This part joins motor, gear and housing in a robot's shoulder joint, and passes up to 1,288 N m from gear to housing, with the motor's heat. Measured rearward from the housing's ledge, it meets: a Ø161 bore from 0 to 12, through which it enters from the front; 18 M6 threads (from 10°) and two 6 mm dowels (100° and 260°) on a Ø180 circle; the gear's Ø190 flange at −9, open to Ø160, with a flexing wall at −12.2 that is open to Ø112; a 55 x 72 x 9 bearing from −9 to 0; a 55 x 68 x 8 grease seal from −19 to −11; a Ø145 stator core from 10 to 50, with Ø139 windings 8 mm beyond each end and a keyway at 315°; and a rear bearing carrier at 64, with a Ø145 spigot that reaches into the sleeve to 61, and four screws on Ø153, from 0°. 400 a year.

Bearing and stator must share one axis, so flange, web and sleeve are one piece, turned from thick 6061-T6 tube. Bearing pocket and stator bore both open to the rear and can be turned in one clamping. The aluminium also leads heat to the housing.

The Ø190 flange is 9 mm thick and clamped between gear and ledge. Eighteen screws at 13 kN hold 18 × 13,000 × 0.15 × 0.09 = 3,160 N m by friction, against 1,288. Two reamed holes take the dowels.

A 12 mm pilot, 0.12 under the housing's bore, centres the part. Behind it the sleeve drops to Ø160, so only the pilot has to fit. A second pilot enters the gear and stops 1.2 mm short of its flexing wall.

The stator stands on a shoulder bored to Ø141, which clears the windings. A cross hole takes a 3 mm pin for its keyway. The 7.5 mm wall has room for four M4 threads at the rear.

The model, in build123d:

```python
"""Motor casing 40. The adapter plate between gear and housing, and the sleeve that holds the stator, in one piece.
z = 0 is the housing's front face, and z runs rearward; the housing's ledge lies at z = 59."""

import math
from types import SimpleNamespace
from typing import NamedTuple
from build123d import *

LEAD = 0.5              # lead-in chamfer
SLIP = 0.04             # off a spigot in its H7 seat
PILOT = 0.12            # off a large spigot in a milled or thin-walled seat
BOND = 0.06             # off a bonded shaft
TIGHT = 0.02            # on a pressed pin; half of it makes a k5 seat for a bearing
SEAM = 1.5              # between a housing and the socket that it turns
BAND_GAP = 0.3
PIN_PLAY = 0.03         # on the hole or notch that slips over a pin
PITCH = {3: 0.5, 4: 0.7, 5: 0.8, 6: 1, 8: 0.5, 10: 1.5, 12: 1.5, 13.16: 1.337, 20: 1.5}   # 8 is the mounting thread of an M8 panel socket, 13.16 is G1/4
CLEARANCE = {3: 3.4, 4: 4.5, 5: 5.5, 6: 6.6, 10: 11}
JOINT_SIZES = dict(
    size=(40, 32, 25),                  # names the joint and its pieces
    gear_size=(45, 32, 25),             # of the hat-type strain wave gear: the largest that each barrel takes
    screw=(6, 5, 4),
    gear_d=(190, 142, 110), gear_circle=(180, 132, 102), gear_screw=(60, 50, 40), gear_screws=(18, 12, 12),
    dowel=(20, 16, 12), dowel_angles=((100, 260), (90, 240), (90, 240)),   # uneven, so that the drive goes in one way only
    mouth=(188, 156, 118), gear_seat=(192, 145, 113),   # the housing's front as it is cast, and as it is milled for the gear
    ring_d=(155, 110, 85), ring_circle=(140, 100, 77), ring_w=(19, 14, 12), ring_screw=(40, 30, 25),
    pitch_d=(114, 82, 64), hat_w=(4, 4, 3.5),
    race_z=(11, 8, 7), race_d=(160, 115, 89), race_w=(35, 26, 22), roller=(8, 6, 4),
    flange_d=(186, 150, 112), band_d=(198, 162, 122), socket=(22, 19, 16), seam_screw=(16, 16, 12), seam_screws=(24, 20, 12),
    band_stretch=(2, 2.5, 2.5),         # by which the seam band is smaller than its seat
    casing_d=(161, 121, 93), adapter_w=(9, 7, 5.5), ledge_w=(12, 11, 9),
    stator_d=(145, 105, 80), stator_bore=(90, 64, 50), stack=(40, 26, 16), winding=(8, 7, 6),
    shaft_bore=(42, 30, 24), cam_seat=(50, 38, 30), rotor_seat=(60, 43, 38), collar=(64, 48, 43),
    clip_groove=((47, 2.15), (36, 1.85), (28.6, 1.6)), clip_edge=(4.5, 3, 2.1), clip=((2, 5), (1.75, 4), (1.5, 3.5)),   # DIN 471; clip: its thickness and depth
    bearing=((55, 72, 9), (40, 52, 7), (35, 47, 7)), bearing_name=(6811, 6808, 6807),
    seal=((55, 68, 8), (40, 52, 7), (35, 45, 5)), inner_seal=((45, 52, 4), (35, 42, 4), (28, 35, 4)),
    seat_w=(9, 8, 7), seat_screw=(4, 4, 3), seat_screw_length=(16, 16, 12), plate_screw=(55, 50, 50),
    brake_d=(108, 86, 64), brake_w=(24, 19, 19), brake_screw=(30, 25, 25),
    tube_d=(40, 28, 22), tube_bore=(30, 20, 15), tube_seat=(35, 25, 19), nut=(41, 30, 24), nut_pitch=(1.5, 1.5, 1),
    tail=((35, 47, 7), (25, 37, 7), (20, 32, 7)), tail_name=(6807, 6805, 6804),
    encoder_d=(70, 56, 44),
    board_d=(140, 116, 100), post_circle=(122, 92, 70), terminal_r=(61.5, 51, 43), terminal_hole=(4.3, 3.2, 3.2),
    pad=((18, 20), (15, 12), (15, 12)), pad_r=(45, 38.5, 30.5),   # the thermal pad under each half bridge
    bus_plugs=((29, 44), (24, 44), (21, 33)),   # x of the inner and the outer bus socket on the board
    control_plugs=(((29, 12), (44, 12)), ((29, 12), (44, 12)), ((21, 11), (32, 22))),
    beside=(86, 69.5, 48.5),            # where the harness comes down beside the motor
    wire=(4, 2.4, 2.4), phase_wire=(4.5, 3, 2.4), amps=(71, 33, 20),   # wire: the bus in the joint's hollow shaft
    slack=(9, 6, 4),                    # how far the wires wave to each side in it
)
DIAPHRAGM, DIAPHRAGM_GAP = 0.8, 1.2   # of the flexspline, and its room to wave in
WEB_W = 4
NUT_W = 4
CAM_PLAY = 0.03                       # between the wave generator and its retaining ring
STATOR_PIN, STATOR_KEY, STATOR_KEY_ANGLE = (3, 8), 2, 315   # a pin in the casing stands so far into the stator's keyway
LAND = 2
SKIRT_WALL = 2
PLATE_W = 9
SPACER = 3
ENCODER_W = 5
READER_DEPTH = 8
READER_GAP = 0.5
NOTCH_DEPTH = 9


def joint_size(column):
    """One column of the table, with its levels: z runs from the housing's front face toward its cap."""
    s = SimpleNamespace(**{name: values[column] for name, values in JOINT_SIZES.items()})
    s.flange_z = -SEAM - s.socket
    s.band_w = s.socket + SEAM - BAND_GAP
    s.ring_z = s.race_z - s.ring_w
    s.floor_z = s.ring_z - 1
    s.shoulder_z = s.floor_z - s.inner_seal[2]
    s.nose_z = s.shoulder_z + 0.7
    s.web_z = s.shoulder_z - WEB_W
    s.tip_z = s.web_z - NUT_W - 1.2
    s.clip_z = s.ring_z + 1 + s.clip_edge
    s.cam_z = s.clip_z + s.clip[0] + CAM_PLAY
    s.hat_z = s.race_z + s.race_w
    s.gear_z = s.hat_z + s.hat_w
    s.pilot_z = s.hat_z + DIAPHRAGM + DIAPHRAGM_GAP
    s.ledge_z = s.gear_z + s.adapter_w
    s.front_bearing_z = s.ledge_z - s.bearing[2]
    s.seal_z = s.front_bearing_z - 2 - s.seal[2]
    s.stack_z = s.ledge_z + 2 + s.winding
    s.casing_z = s.stack_z + s.stack + s.winding + 6
    s.rear_bearing_z = s.casing_z - 3
    s.brake_z = s.casing_z + s.seat_w
    s.rim_z = s.brake_z - LAND
    s.hub_z = s.brake_z + s.brake_w + 1
    s.motor_ring_z = s.hub_z + ENCODER_W
    s.output_ring_z = s.motor_ring_z + ENCODER_W + 2
    s.plate_z = s.output_ring_z + ENCODER_W + 2
    s.tail_z = s.plate_z + s.tail[2]
    s.grip_z = s.tail_z + 1
    s.deck_z = s.plate_z + PLATE_W
    s.board_z = s.deck_z + SPACER
    s.hub_seat = s.bearing[0] - 2
    s.encoder_seat = s.hub_seat - 4
    s.skirt_bore = s.stator_d - 2 * SKIRT_WALL
    s.grip_collar = s.tube_bore + 2 * SKIRT_WALL
    s.sleeve_bore = s.tube_bore - 1
    s.phase_r = s.post_circle / 2
    s.reader_r = s.encoder_d / 2 + READER_GAP + READER_DEPTH / 2
    s.lead_r = s.board_d / 2 - NOTCH_DEPTH / 2
    s.face_rings = s.race_d + 3, s.pitch_d + 3
    return s


LARGE, MEDIUM, SMALL = map(joint_size, range(3))


def polar(r, angle, z=0):
    return Vector(r * math.cos(math.radians(angle)), r * math.sin(math.radians(angle)), z)


def half_section(*corners, plane=Plane.XZ):
    """The sketch of a turned shape, from corners (diameter, z); a third number rounds the corner or, if negative, chamfers it."""
    with BuildSketch() as sketch:
        Polygon(*[(c[0] / 2, c[1]) for c in corners], align=None)
        for d, z, edge in (c for c in corners if len(c) == 3 and c[2]):
            corner = sketch.vertices().sort_by_distance((d / 2, z, 0))[0]
            fillet(corner, edge) if edge > 0 else chamfer(corner, -edge)
    return plane * sketch.sketch


def circle_of(d, count, z, start=0, down=False):
    """Places on a bolt circle; their z points out of the face."""
    return [Pos(polar(d / 2, start + k * 360 / count, z)) * Rot(180 * down, 0, 0) for k in range(count)]


def radial(r, angle, z):
    return Plane(polar(r, angle, z), x_dir=(0, 0, 1), z_dir=polar(1, angle)).location


class Holes(NamedTuple):
    """Like holes. depth is that of the thread or the full diameter; a head without head_depth is a countersink."""
    places: list
    d: float
    depth: float
    kind: str = "drilled"   # or tapped, reamed
    blind: bool = False
    head: float = 0
    head_depth: float = 0
    above: float = 1        # metal that may stand over the face

    @property
    def drill_d(self):
        return round({"tapped": self.d - PITCH.get(self.d, 0), "reamed": self.d - 0.2}.get(self.kind, self.d), 1)

    @property
    def drill_depth(self):
        return self.depth + self.blind * {"tapped": 3 * PITCH.get(self.d, 0), "reamed": 1}.get(self.kind, 0)

    def at(self, place):
        return self._replace(places=[place * p for p in self.places])


def hole_shape(h):
    mouth = [(h.d, h.above)]
    if h.head:
        mouth = [(h.head, h.above), (h.head, -h.head_depth), (h.d, -h.head_depth or (h.d - h.head) / 2)]
    floor = [(0, -h.depth)]
    if h.blind:
        run_out = [(h.drill_d, -h.depth), (h.drill_d, -h.drill_depth)] if h.kind != "drilled" else []
        floor = [*run_out, (0, -h.drill_depth - 0.3 * h.drill_d)]
    with BuildPart() as shape:
        revolve(half_section((0, h.above), *mouth, (h.d, -h.depth), *floor), Axis.Z)
    return shape.part


def drill(*groups):
    for holes in groups:
        shape = hole_shape(holes)
        with Locations(*holes.places):
            add(shape, mode=Mode.SUBTRACT)


def gear_places(s, z, down=False):
    return circle_of(s.gear_circle, s.gear_screws, z, 180 / s.gear_screws, down)


def dowel_holes(s):
    """Two dowels key the drive to its housing: tight in the ledge, and a slip fit in the motor casing."""
    places = lambda z: [Pos(polar(s.gear_circle / 2, angle, z)) * Rot(180, 0, 0) for angle in s.dowel_angles]
    return Holes(places(s.ledge_z), s.screw - TIGHT, s.ledge_w + 3, "reamed"), Holes(places(s.gear_z), s.screw + PIN_PLAY, s.adapter_w + 1, "reamed")


def casing_holes(s):
    """For the gear's screws, and for those of the rear seat."""
    return (Holes(gear_places(s, s.ledge_z), CLEARANCE[s.screw], s.adapter_w + 1),
            Holes(circle_of((s.casing_d + s.stator_d) / 2, 4, s.casing_z), s.seat_screw, 2.5 * s.seat_screw + 1.5, "tapped", blind=True))


def stator_pin_hole(s):
    wall = (s.casing_d - 1 - s.stator_d) / 2
    return Holes([radial(s.stator_d / 2 + wall, STATOR_KEY_ANGLE, s.stack_z + s.stack / 2)], STATOR_PIN[0] - TIGHT, wall + STATOR_KEY, "reamed")


s = LARGE

(d, outside, _), (_, seal, seal_w), pilot, body = s.bearing, s.seal, s.ledge_z + s.ledge_w, s.casing_d - 1
with BuildPart() as casing:
    revolve(half_section((seal, s.seal_z, -LEAD), (seal + 8, s.seal_z, -LEAD), (seal + 8, s.pilot_z), (s.race_d - SLIP, s.pilot_z, -LEAD), (s.race_d - SLIP, s.gear_z),
                         (s.gear_d, s.gear_z, -LEAD), (s.gear_d, s.ledge_z, -LEAD), (s.casing_d - PILOT, s.ledge_z), (s.casing_d - PILOT, pilot), (body, pilot + 1), (body, s.casing_z),
                         (s.stator_d + BOND, s.casing_z, -LEAD), (s.stator_d + BOND, s.stack_z), (s.stator_d - 4, s.stack_z), (s.stator_d - 4, s.ledge_z, 1),
                         (outside + TIGHT, s.ledge_z, -LEAD), (outside + TIGHT, s.front_bearing_z), (d + 7, s.front_bearing_z), (d + 7, s.seal_z + seal_w), (seal, s.seal_z + seal_w)), Axis.Z)
    drill(*casing_holes(s), dowel_holes(s)[1], stator_pin_hole(s))

result = casing.part
```
